Refrigerant crosses the finned condenser of a water chiller and comes back through this part. Ten of them make up the 20 passes.
- Each joins two neighbouring passes, 25 mm apart, at the left side.
- The passes run through fins with 8.0 mm collars and through a steel plate at each side. The plates' outer faces are 94.5 mm from the chiller's centre plane. Heat must reach the collars without an air gap.
- At the right side, connecting pipes of 6 mm outside diameter enter both open ends by 8 mm and are brazed there. A torch must reach these joints.
- At the left there is room up to 119 mm from the centre plane.
- R134a at up to 25 bar; condensing at about 52 °C.
- 40,000 a year.

A single bent tube makes two passes with no joint at the left side, so only the right side has to be brazed.

Soft copper tube conducts well, brazes easily and can be expanded. The legs are pushed through plates and fins, then expanded from inside to 8 mm, which closes the gap to the collars.

The wall is 0.9 mm. That leaves a bore of 6.2 mm, so a 6 mm pipe fits straight in with 0.1 mm all round for the braze, and no separate socket is needed. A 1 mm wall would leave no gap. At 25 bar the wall sees 2.5 x 6.2 / 1.8 = 8.6 MPa.

The pitch sets the bend radius at 12.5 mm. The outside of the bend stretches by 4 / 12.5 = 32%, which calls for soft tube. The bend starts 5 mm outside the left plate and reaches 116 mm from the centre plane. The open ends stand 7.5 mm out of the right plate, where a torch can reach them.

The model, in build123d:

```python
"""Hairpin."""

from build123d import *

TUBE_D = 8
TUBE_WALL = 0.9
TUBE_PITCH = 25
SOCKET_X = 94
HALF = TUBE_PITCH / 2
HAIRPIN = ([(SOCKET_X + 8, -HALF, 0), (-112, -HALF, 0), (-112, HALF, 0), (SOCKET_X + 8, HALF, 0)], TUBE_D, TUBE_WALL, HALF)


def tube(path, d, wall):
    with BuildPart() as body:
        with BuildSketch(Plane(path @ 0, z_dir=path % 0)):
            Circle(d / 2)
            Circle(d / 2 - wall, mode=Mode.SUBTRACT)
        sweep(path=path)
    return body.part


def pipe(corners, d, wall, radius):
    with BuildLine() as path:
        FilletPolyline(*corners, radius=radius)
    return tube(path.wire(), d, wall)


result = pipe(*HAIRPIN)
```
